Top plate for a standing control console on a greenhouse machine, 40 a year. The console's sheet walls measure 380 x 130 mm outside, with 4.9 mm outer radii at the two front corners and square ones at the back.

The plate carries three things the operator reaches for:
- an emergency stop with a 22 mm barrel and a 60 mm mushroom head;
- a small joystick with a 22 mm barrel and a 40 mm collar;
- a handhold of 8 mm steel rod, its legs 112 apart and its grip 32 above the plate, pulled with up to 200 N.

The stop must be easy to strike with a gloved hand without touching the joystick or the handhold. Water drips from the roof and must not stand in a seam. Where the three go is up to you.

Dripping water and a clean edge call for a flat plate without a rim. It is laser-cut from 3.04 mm S235 to the walls' outline, welded on and ground flush, so no seam holds water.

The pull on the handhold asks for plate rather than thin sheet: 200 N at 32 mm puts 3.2 N m into each leg's foot. The legs pass through 8.4 mm holes and are welded, so the plate grips them through its full thickness.

All three stand in one row, 37 from the front edge, which keeps the 60 mm mushroom 7 inside it. From the middle, the joystick is at -102, the stop at -28 and the handhold's legs at 56 and 168. The mushroom then has 24 mm to the joystick's collar and 50 to the nearest leg, so a glove can strike it alone. Both controls get 22.3 mm holes.

CAD program (build123d, mm):

```python
"""Console lid."""

from build123d import *

SIDES = (1, -1)  # left, right
T_SKIN = 1.9
T_TUB = 3.04
TUB_REAR = 1245
CONSOLE_W = 380
CONSOLE_FRONT = 1115
CONSOLE_R = 3
CONSOLE_D = TUB_REAR - CONSOLE_FRONT
STOP_AT = (-28, 1152)
JOYSTICK_AT = (-102, 1152)
GRAB_X = 112
GRAB_Y = 1152
GRAB_W = 112
GRAB_D = 8
PANEL_HOLE = 22.3


def console_plan():
    """The console from above, from the middle of its front."""
    with BuildSketch() as plan:
        Rectangle(CONSOLE_W, CONSOLE_D, align=(Align.CENTER, Align.MIN))
        fillet(plan.vertices().group_by(Axis.Y)[0], CONSOLE_R + T_SKIN)
    return plan.sketch


with BuildPart() as lid:
    extrude(console_plan(), amount=T_TUB)
    with Locations(*[(x, y - CONSOLE_FRONT, T_TUB) for x, y in (STOP_AT, JOYSTICK_AT)]):
        Hole(PANEL_HOLE / 2)
    with Locations(*[(GRAB_X + s * GRAB_W / 2, GRAB_Y - CONSOLE_FRONT, T_TUB) for s in SIDES]):
        Hole(GRAB_D / 2 + 0.2)

result = lid.part
```
